Second to last in a small gear train, this wheel carries high torque in little room: 105 N mm at a rare hard stop. Normal running is 190 rpm in grease, in both directions.

It sits on a steel pinion. Let z = 0 be the pinion's 2.6 mm shoulder. Above it the seat is 2.21 mm round, with four flats 1.90 mm across, followed by a 1.7 mm hub over which the wheel comes on. The driving pinion has eight teeth of module 0.3, 20°, shift 0.38, and its axis is 3.55 mm away. Its teeth reach from z = 0 to 1.65. The ratio is 15:8.

Other gears turn below z = -0.3 and above z = 1.65. The body's side is 2.79 mm from the wheel's axis. Plan for 100,000 pieces a year.

Fifteen teeth of module 0.3 fit the ratio and the centres. At 5.1 mm over the tips, they end 0.24 mm inside the body's side.

The teeth take 105/2.32 = 45 N at a hard stop. I use 1.4 mm of the 1.65 mm above the shoulder, which leaves 0.25 mm to the gear that passes over it. Force over width and module is then 45/(1.4 x 0.3) = 107 MPa, before tooth form. That calls for steel: 16MnCr5, hobbed and then carbonitrided to 58 HRC.

The bore is broached before hardening. Its four flats are 1.92 mm across, 0.02 free of the seat, and carry the torque. The round lands between them are 2.20 mm, 0.01 tight, so they centre the wheel. With a tight fit on both, the flats could push it off centre. A 1.8 mm pilot hole, chamfered on both sides, starts the broach.

The part in CadQuery (millimetres):

```python
"""Wide wheel."""

import math
import cadquery as cq

FLAT_PLAY = 0.02  # across flats, so that the round lands between them centre the wheel
BREAK = 0.1
MODULE = 0.3
PRESSURE_ANGLE = 20
BACKLASH = 0.015
WHEEL_TEETH = 15
ROOT_RADIUS = 0.38 * MODULE  # left by the hob


def step(start, distance, angle):
    return start[0] + distance * math.cos(math.radians(angle)), start[1] + distance * math.sin(math.radians(angle))


WIDE_WHEEL_W = 1.4
SPLINE_D = 2.2
SQUARE = 1.9  # across the four flats under the wide wheel


def tip_d(teeth, shift=0):
    return MODULE * (teeth + 2 + 2 * shift)


def spur(teeth, width, shift=0, outside=None, pressure_angle=PRESSURE_ANGLE):
    """Involute teeth, the first one on +x; outside is the blank's diameter, if it is under the full one."""
    alpha = math.radians(pressure_angle)
    pitch, tip = MODULE * teeth / 2, (outside or tip_d(teeth, shift)) / 2
    base, root = pitch * math.cos(alpha), tip_d(teeth, shift) / 2 - 2.25 * MODULE
    thick = MODULE * (math.pi / 2 + 2 * shift * math.tan(alpha)) - BACKLASH
    flank = [base + (tip - base) * (k / 4) ** 1.5 for k in range(5)]

    def half_angle(r):
        roll = math.acos(base / max(r, base))
        return math.degrees(thick / (2 * pitch) + math.tan(alpha) - alpha - math.tan(roll) + roll)

    def at(r, side, middle):
        return step((0, 0), r, middle + side * half_angle(r))

    gap = 180 / teeth
    outline = cq.Workplane("XY").moveTo(*at(root, -1, 0))
    for k in range(teeth):
        middle = 360 * k / teeth
        outline = (
            outline.lineTo(*at(base, -1, middle))
            .threePointArc(at(flank[1], -1, middle), at(flank[2], -1, middle))
            .threePointArc(at(flank[3], -1, middle), at(tip, -1, middle))
            .threePointArc(at(tip, 0, middle), at(tip, 1, middle))
            .threePointArc(at(flank[3], 1, middle), at(flank[2], 1, middle))
            .threePointArc(at(flank[1], 1, middle), at(base, 1, middle))
            .lineTo(*at(root, 1, middle))
            .threePointArc(at(root, 0, middle + gap), at(root, -1, middle + 2 * gap))
        )
    return (
        outline.close()
        .extrude(width)
        .edges("|Z")
        .filter(lambda e: math.hypot(e.Center().x, e.Center().y) < root + 1e-4)
        .fillet(ROOT_RADIUS)
    )


def squared(d, across, width):
    """A round seat with four flats, the first one facing +x."""
    square = cq.Workplane("XY").rect(across, across).extrude(width)
    return cq.Workplane("XY").circle(d / 2).extrude(width).intersect(square)


def broached(blank, pilot, mouth, profile):
    """A wheel whose pilot hole is chamfered from both sides and broached to the profile that carries its torque."""
    return (
        blank.faces(">Z")
        .workplane(origin=(0, 0, 0))
        .cskHole(pilot, mouth, 90)
        .faces("<Z")
        .workplane(origin=(0, 0, 0))
        .cskHole(pilot, mouth, 90)
        .cut(profile)
    )


result = broached(
    spur(WHEEL_TEETH, WIDE_WHEEL_W),
    SQUARE - BREAK,
    SPLINE_D + BREAK,
    squared(SPLINE_D, SQUARE + FLAT_PLAY, WIDE_WHEEL_W),
)
```
